Each arm of a drone ends in a pod with a position light. Please design the clear window that closes the light's slit and holds the lamp.

Datum: the pod's foremost ridge, x forward, z up. The slit is 7 mm wide with 3 mm corner radii, and runs from z = -14 to z = +8. The skin is 1.2 mm thick. From the ridge it slopes back 9 mm over 38 mm downward, and 12 mm over 19 mm upward. The pod is made of two shells that meet at the ridge, so the window bridges their joint.

The lamp is a standard 5 mm LED with a 5.8 mm flange, fitted from behind. There is 35 mm of free depth. The window is bonded in, sees rain, sun and knocks in the van, and should spread the light over the whole slit. 600 a year.

It has to be clear, tough and the same every time, and 600 a year justify a small mould. So it is injection-moulded polycarbonate, pulled along x, with 1 degree of draft on every wall. The grade is UV-stabilised, as plain polycarbonate yellows in the sun.

The outside follows the slit and tapers forward, which leads it in from behind and leaves a gap of 0.1 to 0.2 mm for adhesive at the skin. Its front follows the pod's two slopes and stands 0.5 mm proud. Nothing on the lens stops it there, as the boss ends about 4 mm behind the skin, so a jig must centre it and hold its depth while the adhesive sets.

Behind a 2 mm front wall the lens is hollow, with 1.6 mm side walls. That avoids a thick lump that would sink and cool slowly, and gives the light room to spread up and down the slit.

A clear wall scatters nothing, and the slit's upper end lies about 60 degrees off the LED's axis, where a common narrow beam gives little. So the mould's core has a fine texture on its tip, spark-eroded to about 3 µm Ra, which frosts the front of the hollow. The core's sides are polished, as a texture there would drag on 1 degree of draft. Whoever orders the lamp is asked for a 5 mm LED with a beam of 120 degrees, such as a flat-topped one, which still gives half its strength at 60 degrees. The upper end is also about 1.4 times as far from the LED as the wall straight ahead, which halves the light again. It gets about a quarter of the light there, so it is fainter, but lit.

At the back a round boss of 8.4 mm holds the LED in a tapered bore of 5.4 mm, 8 mm deep. The bore is 0.2 to 0.4 mm wider than the LED, which is glued in. The hollow runs on through the boss and slots it. The boss is wider than the slit, so the lens can't be pushed out through it.

CAD program (CadQuery, mm):

```python
"""Lens. A clear cap that stands in the slit; its slotted boss holds the lamp.

Drawn in its place on the arm: the brief's datum, the pod's ridge, lies at x = 827, z = 57.
AFT is +x, which the brief calls forward.
"""

import math
import cadquery as cq

ARM_ROWS = [
    (205, 0, 30, 205, 23, 19, 205, -15, 24, 0, 0),
    (296, 0, 30, 281, 23, 19, 324, -15, 24, 14, 14),
    (357, 86, 30, 343, 118, 19, 371, 54, 24, 22, 22),
    (610, 70, 30, 612, 95, 19, 636, 43, 24, 28, 14),
    (700, 64, 64, 702, 86, 50, 688, 19, 56, 45, 8),
    (788, 59, 64, 783, 79, 50, 785, 19, 60, 36, 36),
    (822, 57, 37, 811, 76, 29, 814, 19, 35, 8, 8),
    (827, 57, 19, 815, 76, 15, 818, 19, 18, 0, 0),
]
SLIT_Z, SLIT_W, SLIT_R, LENS_PROUD = (43, 65), 7, 3, 0.5
LENS_WALL, LENS_FRONT, LENS_DRAFT, LENS_BOSS, LENS_BOSS_L, LAMP_BORE, LAMP_DEPTH = 1.5, 2, 1, 8.4, 5, 5.4, 8


def tan(a):
    return math.tan(math.radians(a))


FORE = (-1, 0, 0)
AFT = (1, 0, 0)


def light_slit(play=0.0):
    return (
        cq.Sketch()
        .push([(0, sum(SLIT_Z) / 2)])
        .rect(SLIT_W - 2 * play, SLIT_Z[1] - SLIT_Z[0] - 2 * play)
        .reset()
        .vertices()
        .fillet(SLIT_R - play)
        .reset()
    )


LENS_X = ARM_ROWS[-1][3]
LAMP_AT = (LENS_X - LENS_BOSS_L, 0, 52)


def lens_taper(section, x, to):
    """An end view drawn forward from x, narrowing by the mould's draft."""
    return cq.Workplane("YZ", origin=(x, 0, 0)).placeSketch(section).extrude(to - x, taper=LENS_DRAFT)


def lens_front(back=0.0):
    """All that lies behind the lens's front, which stands proud of the pod's tip, or so far behind that front."""
    seam_x, seam_z, _, top_x, top_z, _, keel_x, keel_z = ARM_ROWS[-1][:8]
    tip = [(x + LENS_PROUD - back, z) for x, z in ((keel_x, keel_z), (seam_x, seam_z), (top_x, top_z))]
    return (
        cq.Workplane("XZ")
        .polyline([(LAMP_AT[0] - 1, keel_z), *tip, (LAMP_AT[0] - 1, top_z)])
        .close()
        .extrude(LENS_BOSS / 2, both=True)
    )


def drafted_pin(diameter, length, at, way):
    """A round pin that narrows from at by the mould's draft."""
    return cq.Workplane(
        obj=cq.Solid.makeCone(
            diameter / 2, diameter / 2 - length * tan(LENS_DRAFT), length, cq.Vector(*at), cq.Vector(*way)
        )
    )


def lens_body():
    body = lens_taper(light_slit(), LENS_X, ARM_ROWS[-1][0] + 1).intersect(lens_front())
    for way in (AFT, FORE):
        body = body.union(drafted_pin(LENS_BOSS, LENS_BOSS_L, (LENS_X, 0, LAMP_AT[2]), way))
    return body


# The mould's core is finely textured on its tip, which frosts the front of the hollow; its sides are polished.
hollow = (
    lens_taper(light_slit(LENS_WALL), LAMP_AT[0], ARM_ROWS[-1][0])
    .intersect(lens_front(LENS_FRONT))
    .edges()
    .filter(lambda e: e.BoundingBox().xmin > LENS_X)
    .fillet(LENS_WALL / 3)
)
lens = lens_body().cut(hollow).cut(drafted_pin(LAMP_BORE, LAMP_DEPTH, LAMP_AT, AFT))

result = lens
```
